Two of these blades make a folding propeller that turns anticlockwise seen from above. Each swings freely on a 4.4 mm post between two flat hub faces 4.2 mm apart. The post's axis is 7.4 mm from the rotor's, where a fixed 5.2 mm pillar stands between the two roots. The tip must stay within 100 mm of the rotor's axis, because the next propeller's disc begins soon after. A blade lifts 0.65 N in hover at about 4,900 rpm, and 2.25 N at the 9,000 rpm peak. The shop cannot rely on a section under 0.8 mm, except along a short edge. Blades get knocked outdoors and are sold as spares; production alone takes 200,000 a year.

At 9,000 rpm a blade of about 2.7 g, with its centre of mass 43 mm from the rotor's axis, pulls outward with 0.0027 × 0.043 × 942² ≈ 103 N. The root is a disc 8.8 mm across and 4 mm thick, with a 4.6 mm bore. Across the bore 16.8 mm² remain, so the pull makes 6 MPa. The disc clears the pillar by 0.4 mm and has 0.2 mm of play between the hub's faces.

Glass-filled nylon gives the stiffness, and a gate at the root lays the fibres along the blade.

The chord is widest, 22 mm, at 23 mm from the pivot, and narrows to the tip at 92 mm. The blade's angle falls from 17° there to about 9° near the tip, since the outer sections move faster.

The section has a round nose. Its tail stays 0.9 mm thick, measured upright, until a 1.2 mm bevel takes it to a 0.3 mm edge, whose filling has to be tested. The tail slopes by up to 23°, so square to its faces it is 0.9 × cos 23° ≈ 0.83 mm thick. With 0.8 mm upright it would be only 0.74 mm, 0.06 mm less than the shop can rely on. A pocket cores out the thick tongue behind the root.

The aircraft's clockwise propellers have mirrored blades, which fit the same hub and would push down here instead of lifting. Without a mark, a spare of the wrong hand is easily fitted. So this blade has the letters CCW on its top, 3 mm tall and raised by 0.2 mm, about 23 mm from the pivot. A plain mirror image would carry them reversed, so the clockwise blade's designer is asked to leave them out and to put CW there, in the same size.

CAD program (FreeCAD, mm):

```python
"""Blade CCW."""

import math
import FreeCAD as App
import Part
from FreeCAD import Vector

POST_D = 4.4
ROOT_D = 8.8
ROOT_T = 4
TONGUE_L = 10.5
TONGUE_W = 6.6
POCKET_X, POCKET_L, POCKET_W = 5.5, 4, 3.6
CAMBER, TRAIL_T, BLUNT_X = 0.035, 0.3, 13  # the trailing edge is so thick from that section outward, and thickens toward the root
BLADE_WALL, TRAIL_BEVEL = 0.9, 1.2  # the taper stays at least so thick, measured upright, up to a short bevel at the edge
MARK_X, MARK_Y, MARK_PITCH, MARK_H = 18.3, -4.5, 3, 0.2  # the letters CCW on the blade's top
LETTER_C = [(2.2, 0), (2.2, 0.6), (0.9, 0.6), (0.6, 0.9), (0.6, 2.1), (0.9, 2.4), (2.2, 2.4), (2.2, 3), (0.7, 3), (0, 2.3), (0, 0.7), (0.7, 0)]
LETTER_W = [(0, 3), (0.7, 0), (1.3, 0), (1.7, 1.5), (2.1, 0), (2.7, 0), (3.4, 3), (2.8, 3), (2.4, 1.2), (2, 2.7), (1.4, 2.7), (1, 1.2), (0.6, 3)]
BLADE = [(1, 3.5, -3.3, 0.3, -0.3, 2.4), (5, 4.7, -4.1, 0.5, -0.9, 2.4), (9, 5.6, -7.2, 0.9, -2.2, 2.3), (13, 6.4, -10.8, 1.3, -3.6, 2.2),
         (18, 7.1, -13.8, 1.8, -4.6, 2.1), (23, 7.6, -14.6, 2.1, -4.7, 2), (30, 7.9, -13.6, 2.3, -4, 1.9), (40, 7.9, -11.6, 2.3, -2.9, 1.7),
         (55, 7.5, -9, 2.2, -1.6, 1.5), (70, 6.5, -6.6, 2.1, -0.5, 1.3), (80, 5.8, -5.1, 2, 0.1, 1.2), (85, 5.1, -4.3, 1.9, 0.4, 1.2),
         (88, 4.3, -3.6, 1.8, 0.5, 1.1), (90, 3.3, -2.8, 1.7, 0.7, 1.1), (91.3, 2.1, -1.8, 1.5, 0.9, 1), (92, 0.9, -0.7, 1.3, 1.1, 0.9)]


def outline(points, z, grow=0):
    """A closed wire at height z through corners (x, y), grown by so much all round."""
    corners = [Vector(x, y, z) for x, y in points]
    before, after = corners[-1:] + corners[:-1], corners[1:] + corners[:1]
    clockwise = sum(a.x * b.y - a.y * b.x for a, b in zip(corners, after)) < 0
    up = Vector(0, 0, -1 if clockwise else 1)
    grown = []
    for a, b, c in zip(before, corners, after):
        n1 = (b - a).cross(up).normalize()
        n2 = (c - b).cross(up).normalize()
        grown.append(b + (n1 + n2) * (grow / (1 + n1.dot(n2))))
    return Part.makePolygon(grown + grown[:1])


def oblong(centres, z, radius):
    """A closed wire at height z round two or four arc centres, counterclockwise from the lower right."""
    step = 360 / len(centres)
    arcs = [Part.makeCircle(radius, Vector(x, y, z), Vector(0, 0, 1), -90 + k * step, -90 + (k + 1) * step)
            for k, (x, y) in enumerate(centres)]
    edges = []
    for arc, following in zip(arcs, arcs[1:] + arcs[:1]):
        edges += [arc, Part.makeLine(arc.valueAt(arc.LastParameter), following.valueAt(following.FirstParameter))]
    return Part.Wire(edges)


def slab(section, shape, z0, z1, taper, *size):
    """The section at height z0, drawn out up to z1. Its sides lean in by taper degrees, or out if that is negative."""
    grow = -(z1 - z0) * math.tan(math.radians(taper))
    if section is oblong:
        radius = size[0]
        wires = [oblong(shape, z0, radius), oblong(shape, z1, radius + grow)]
    else:
        wires = [outline(shape, z0), outline(shape, z1, grow)]
    return Part.makeLoft(wires, True, True)


def blade_section(x, lead, trail, lead_z, trail_z, thickness):
    """A cambered aerofoil with the thickness of a NACA four-digit section: a round nose, and a thin land at the trailing edge."""
    land, chord, points = TRAIL_T + max(BLUNT_X - x, 0) / 10, lead - trail, []
    for k in range(-14, 15):
        share = (1 - math.cos(math.pi * k / 14)) / 2
        naca = 10 * (0.2969 * math.sqrt(share) - 0.126 * share - 0.3516 * share ** 2 + 0.2843 * share ** 3 - 0.1036 * share ** 4)
        least = BLADE_WALL - (BLADE_WALL - land) * max(1 - (1 - share) * chord / TRAIL_BEVEL, 0) ** 2 if share > 0.3 else 0
        middle = lead_z + (trail_z - lead_z) * share + CAMBER * chord * 4 * share * (1 - share)
        points.append(Vector(x, lead - chord * share, middle + math.copysign(max((thickness - land / 3) * naca + land * share, least), k) / 2))
    curve = Part.BSplineCurve()
    curve.interpolate(Points=points, Parameters=[float(k) for k in range(len(points))])
    return Part.Wire([curve.toShape(), Part.makeLine(points[-1], points[0])])


def make_blade_ccw():
    """Pivot on the z axis, tip toward +x, leading edge toward +y."""
    blade = Part.makeLoft([blade_section(*row) for row in BLADE], True, False, False, 8)

    ends = [(TONGUE_L - TONGUE_W / 2, 0.3), (TONGUE_W / 2 - 2, 0.3)]
    tongue = slab(oblong, ends, -0.2, ROOT_T / 2 - 0.1, 12, TONGUE_W / 2)
    slope = Part.makePolygon([Vector(4, -5, ROOT_T / 2), Vector(TONGUE_L + 1, -5, 0.9),
                              Vector(TONGUE_L + 1, -5, ROOT_T / 2), Vector(4, -5, ROOT_T / 2)])
    tongue = tongue.cut(Part.Face(slope).extrude(Vector(0, 10, 0)))
    blade = blade.fuse(tongue).removeSplitter()

    root = Part.makeCylinder(ROOT_D / 2, ROOT_T, Vector(0, 0, -ROOT_T / 2))
    blade = blade.fuse(root).removeSplitter()
    blade = blade.cut(Part.makeCylinder(POST_D / 2 + 0.1, 4 * ROOT_T, Vector(0, 0, -2 * ROOT_T)))

    # The tongue is cored out from above
    radius = POCKET_W / 2 - 0.2
    dx, dy = POCKET_L / 2 - radius, POCKET_W / 2 - radius
    centres = [(POCKET_X + i * dx, 0.3 + j * dy) for i, j in ((1, -1), (1, 1), (-1, 1), (-1, -1))]
    blade = blade.cut(slab(oblong, centres, 0.1, ROOT_T, -2, radius)).removeSplitter()

    # The letters start inside the blade, and their tops follow its curve
    raised = blade.translated(Vector(0, 0, MARK_H))
    letters = []
    for k, letter in enumerate((LETTER_C, LETTER_C, LETTER_W)):
        placed = [(MARK_X + k * MARK_PITCH + x, MARK_Y + y) for x, y in letter]
        letters.append(slab(outline, placed, -0.3, 2, 2).common(raised))
    return blade.multiFuse(letters).removeSplitter()


result = make_blade_ccw()
Part.show(result)
```
